We need the piece that joins the two rear castors of an indoor serving robot to its bottom plate. Take x from the robot's middle, y from the castors' swivel line and heights from the floor.

The bottom plate's top is at 29 mm, with M6 threads at x ±90, y ±26. The castors swivel at x ±170. Their 60 mm square top plates lie at 70 mm, with four M6 screws on a 48 mm square, put in from below. Each castor needs a free radius of 45 mm to swivel, and its wheel trails by 16 mm. A battery tray with 5 kg on it rests on top and is screwed down with M6 at x ±133, 16 mm ahead of the swivel line.

Behind, a cover curves in: its inside is at about x 218 at 20 mm behind the line and x 199 at 38 mm behind. The cover is lowered over the castors and the bridge, and the rear corners of the opening in its floor have a radius of 45 mm about the swivels. If the robot rocks back, each castor takes 325 N. Make 200 a year for indoor use.

The castor plates sit 41 mm above the bottom plate, so the bridge is one strip with a low middle and two raised wings. It is laser-cut from 6 mm S235, bent four times, tapped and powder coated. Six millimetres gives the M6 castor and battery threads a full diameter of depth without nuts.

The upright legs are centred at x ±113. Their outer faces at 116 leave 9 mm to the room that the castors need. The wings end at x ±204, and 18 mm corner radii keep them off the curved cover. The corners reach 43.6 mm from the swivels, so the opening in the cover's floor passes them with 1.4 mm to spare.

The strip is 76 mm wide. With the wheel trailing outward, the moment at the plate screws is 325 × (186 − 90) = 31 N m. Between the two 6.6 mm holes the section modulus is 62.8 × 6² / 6 = 377 mm³, so the stress is 83 MPa, about a third of yield.

The model, in CadQuery:

```python
"""Rear castor bridge. The robot faces -y; y = 0 is its drive axle, and the castors' swivel line lies at y = 159. z = 0 is the floor."""

import cadquery as cq

SIDES = (1, -1)  # the robot's left, then its right
CLEAR = {3: 3.4, 4: 4.5, 5: 5.5, 6: 6.6, 8: 9}  # clearance holes, ISO 273
HEM = 29
PLATE_T = 6
CASTOR_ROWS = ((140, -186), (170, 159))
BRIDGE_LEG, BRIDGE_END, BRIDGE_W, BRIDGE_R, BRIDGE_SCREWS = 57, 34, 76, 18, (80, 52)  # leg, end and screws are measured in x from the castor
BATTERY_Y = 143
SHELF_SCREW = 133
CASTOR_H = 70  # total height, floor to plate top
CASTOR_HX = 48  # bolt holes apart, along the plate's length
CASTOR_HY = 48  # bolt holes apart, along its width


def along(corners):
    """Picks the bend edges that run through these corners of the section, on both sides."""
    return lambda e: any(
        abs(abs(e.Center().x) - a) < 0.01 and abs(e.Center().z - z) < 0.01 for a, z in corners
    )


def grid(size, at=(0, 0)):
    """The corners of a rectangle."""
    return [(at[0] + i * size[0] / 2, at[1] + k * size[1] / 2) for k in (-1, 1) for i in SIDES]


def bridge_screws(row):
    x, y = CASTOR_ROWS[row]
    return grid((2 * (x - BRIDGE_SCREWS[0]), BRIDGE_SCREWS[1]), (0, y))


def castor_screws(row):
    x, y = CASTOR_ROWS[row]
    return [p for s in SIDES for p in grid((CASTOR_HX, CASTOR_HY), (s * x, y))]


def shelf_screws(y=BATTERY_Y):
    return [(s * SHELF_SCREW, y) for s in SIDES]


def bridge_taps(row):
    return castor_screws(row) + shelf_screws() * row


row = 1

t, (x, y) = PLATE_T, CASTOR_ROWS[row]
end, top = x + BRIDGE_END, CASTOR_H + t
leg_in, leg_out = x - BRIDGE_LEG - t / 2, x - BRIDGE_LEG + t / 2
half = [
    (leg_out, HEM),
    (leg_out, CASTOR_H),
    (end, CASTOR_H),
    (end, top),
    (leg_in, top),
    (leg_in, HEM + t),
]

# the bent strip; the inside radii are one thickness
bridge = (
    cq.Workplane("XZ", origin=(0, y, 0))
    .polyline(half + [(-a, z) for a, z in half[::-1]])
    .close()
    .extrude(BRIDGE_W / 2, both=True)
)
bridge = bridge.edges("|Y").filter(along([(leg_out, CASTOR_H), (leg_in, HEM + t)])).fillet(t)
bridge = bridge.edges("|Y").filter(along([(leg_in, top), (leg_out, HEM)])).fillet(2 * t)
bridge = bridge.edges("|Z and (>X or <X)").fillet(BRIDGE_R)

# screw holes
bridge = (
    bridge.copyWorkplane(cq.Workplane("XY", origin=(0, 0, top)))
    .pushPoints(bridge_taps(row))
    .hole(6)
    .pushPoints(bridge_screws(row))
    .hole(CLEAR[6])
)

result = bridge
```
